Datum: the middle of the mast at its foot, on the rear faces of its two uprights. X forward, Z up (mm).
- Ties the uprights of a forklift mast together and bears its two lift cylinders.
- Uprights: steel, rear flanges at X 0, Y ±358 to ±418.
- Cylinders: at X -62, Y ±376, with foot spigots of 24.8 diameter, 18 long. Each pushes down with up to 35 kN, when the relief valve opens.
- The moving stage passes at X -25 to 0, inside Y ±323.
- Two set screws push forward on its rear side at Y ±330, Z 25, to set the mast upright. The wall behind is at X -108.
- On top: a wire encoder, M5 at X -70, Y 198 and 312; a switch, M5 at X -68, Y -261 and -215.
- 200 a year.

Each cylinder stands 62 behind its upright, so 35 kN bends the joint with 2.2 kN·m. That settles the thickness. At the uprights the plate narrows to ears 56 wide; at 50 thick they see 94 N/mm². At 30 thick it would be 260, too much at a weld.

The plate is one piece of S355, 832 long and 75 deep between the ears. Its front edge lies at X -30, 5 clear of the moving stage, and only the ears reach forward to the flanges they are welded to. The rear edge at X -105 is 50 high, so the set screws meet it at mid-height.

Flame cutting suits this thickness, which is about the limit for plasma. The spigots drop into two 25 mm holes, which hold the cylinders in place without screws. These are drilled, as a cut hole would be too rough for 0.2 of play. Four blind M5 threads take the encoder and the switch.

The part in CadQuery (millimetres):

```python
"""Mast foot. The uprights' rear faces, X 0 in the brief, lie at x = -170 here; y and z are the brief's."""

import cadquery as cq

SIDES = (-1, 1)
PITCH = {3: 0.5, 4: 0.7, 5: 0.8, 6: 1, 8: 1.25, 10: 1.5, 12: 1.75, 16: 2}
CHANNEL_H = 170
CHANNEL_W = 60
CHANNEL_GAP = 5
RAIL_Y = 450  # flange tips: 900 between the legs
CHEEK_T = 25
CHEEK_Y = RAIL_Y - CHANNEL_GAP
CHEEK_INSIDE, MAST_SHIM = CHEEK_Y - CHEEK_T, 2  # shims of 0.5 to 4 fill what the two weldments leave
MAST_Y = CHEEK_INSIDE - MAST_SHIM  # back of the outer channels
POSITION_SWITCH = (62, 70, 42)
MAST_DOWN_AT = (-238, -238)
TIE_T = 25
TIE_X = -CHANNEL_H - TIE_T
CLEAR_X = TIE_X - 5  # what the moving ties pass keeps behind this
RAM_X = -232
RAM_Y = MAST_Y - 42
MAST_FOOT_T = 50
MAST_FOOT_REAR = -275
DRAW_WIRE = (130, 66, 80)
MAIN_WIRE_AT = (-240, 255)


def both_halves(*corners):
    """Corners of one half, and their mirror images about y = 0."""
    return [*corners, *((x, -y) for x, y in corners[::-1])]


def tapped(body, size, depth, places):
    """Blind threads, with the core drilled three pitches deeper."""
    pitch = PITCH[size]
    return (
        body.pushPoints(places).hole(size, depth)
        .pushPoints(places).hole(size - pitch, depth + 3 * pitch)
    )


def box_holes(size):
    """The four screws in the foot of a bought box, or two if it is narrow."""
    return [(i * (size[0] / 2 - 8), j * (size[1] / 2 - 10)) for i in SIDES for j in (SIDES if size[1] > 80 else (0,))]


OUTER_TIP_Y = MAST_Y - CHANNEL_W

plate = (
    cq.Workplane("XY")
    .polyline(both_halves(
        (MAST_FOOT_REAR, MAST_Y - 2),
        (-CHANNEL_H, MAST_Y - 2),
        (-CHANNEL_H, OUTER_TIP_Y + 2),
        (CLEAR_X, OUTER_TIP_Y + 2),
    ))
    .close()
    .extrude(MAST_FOOT_T)
    .edges("|Z and (not >X)")
    .fillet(10)
    .faces(">Z")
    .workplane(origin=(0, 0, MAST_FOOT_T))
    .pushPoints([(RAM_X, s * RAM_Y) for s in SIDES])
    .hole(25)
)

for size, middle in ((DRAW_WIRE, MAIN_WIRE_AT), (POSITION_SWITCH, MAST_DOWN_AT)):
    plate = tapped(plate, 5, 12, [(v + middle[0], u + middle[1]) for u, v in box_holes(size)])

result = plate
```
